This is the upper-arm beam of a powered arm worn outside the wearer's own. Measure x from the shoulder axis toward the elbow axis at x = 360 mm, and y forward.

- Shoulder end: a milled tongue of 30.6 × 20.6 mm fills the beam up to x = 72, glued with 0.2 mm of epoxy a side. Its wider head takes the room up to x = 24. Four M5 screws cross at x = 33 and 63, y = ±9.
- Elbow end: two plates lie on the beam's sides, 25 mm apart. M5 bolts cross at (285, ±8) and (307, 0), in spacers of 8 mm diameter and 23 mm length, put in from the outer side.
- The forearm, 35 mm wide, bends forward up to 105 degrees from straight. Leave 25 mm for fingers between it and the beam's end.
- Bending in the x-y plane: 53 N m at the shoulder.
- Indoors, sweat; one a year.

The tongue plus its glue line asks for a 31 × 21 mm bore, and the plates for 25 mm outside. Rectangular 6061-T6 tube of 35 × 25 × 2 gives both and needs only a saw and a drilling jig.

The tall side lies in the plane of bending. Through the shoulder screws' holes the section modulus is 1.9 cm³, so 53 N m gives 28 MPa, far below yield.

At the elbow the end is cut to a 15 degree mitre, parallel to the forearm at full bend. On the centre line it lies at x = 315, which is 45 × cos 15° = 43.5 mm from the elbow axis. Less half the forearm, 17.5 mm, that leaves 26 mm for fingers. A square cut would have to be shorter to leave the same gap at its front corner.

All holes are 5.5 mm. The three at the elbow open to 8.1 mm in the outer wall only, so the spacers drop in and stand on the far wall.

The part in CadQuery (millimetres):

```python
"""Upper tube."""

import math

import cadquery as cq

UPPER_LENGTH = 360
BEND_RANGE = (10, 105)
CRUSH_D = {4: 7, 5: 8, 6: 9}
CRUSH_PLAY = 0.1
LINK_W, LINK_T, LINK_WALL = 35, 25, 2
TUBE_START = 24
ROOT_BOLTS = [(x, y) for x in (33, 63) for y in (-9, 9)]
FINGER_ROOM = 26  # between the upper tube's end and the fully bent forearm
CHEEK_BOLTS = [(285, -8), (285, 8), (307, 0)]
CLEAR = {3: 3.4, 4: 4.5, 5: 5.5, 6: 6.6, 8: 9}

SIDE = LINK_T / 2
UPPER_MITRE = BEND_RANGE[1] - 90  # the tube's end lies parallel to the fully bent forearm
UPPER_TUBE_END = UPPER_LENGTH - (LINK_W / 2 + FINGER_ROOM) / math.cos(math.radians(UPPER_MITRE))
UPPER_TUBE_HOLES = [(ROOT_BOLTS + CHEEK_BOLTS, CLEAR[5], LINK_T), (CHEEK_BOLTS, CRUSH_D[5] + CRUSH_PLAY, LINK_WALL)]

slant = LINK_W / 2 * math.tan(math.radians(UPPER_MITRE))

tube = (
    cq.Workplane("XY")
    .polyline([
        (TUBE_START, -LINK_W / 2),
        (UPPER_TUBE_END + slant, -LINK_W / 2),
        (UPPER_TUBE_END - slant, LINK_W / 2),
        (TUBE_START, LINK_W / 2),
    ])
    .close()
    .extrude(SIDE, both=True)
)
bore = (
    cq.Workplane("YZ")
    .rect(LINK_W - 2 * LINK_WALL, LINK_T - 2 * LINK_WALL)
    .extrude(UPPER_LENGTH)
)
tube = tube.cut(bore)

for points, d, depth in UPPER_TUBE_HOLES:
    drills = cq.Workplane("XY", origin=(0, 0, SIDE)).pushPoints(points).circle(d / 2).extrude(-depth)
    tube = tube.cut(drills)

result = tube
```
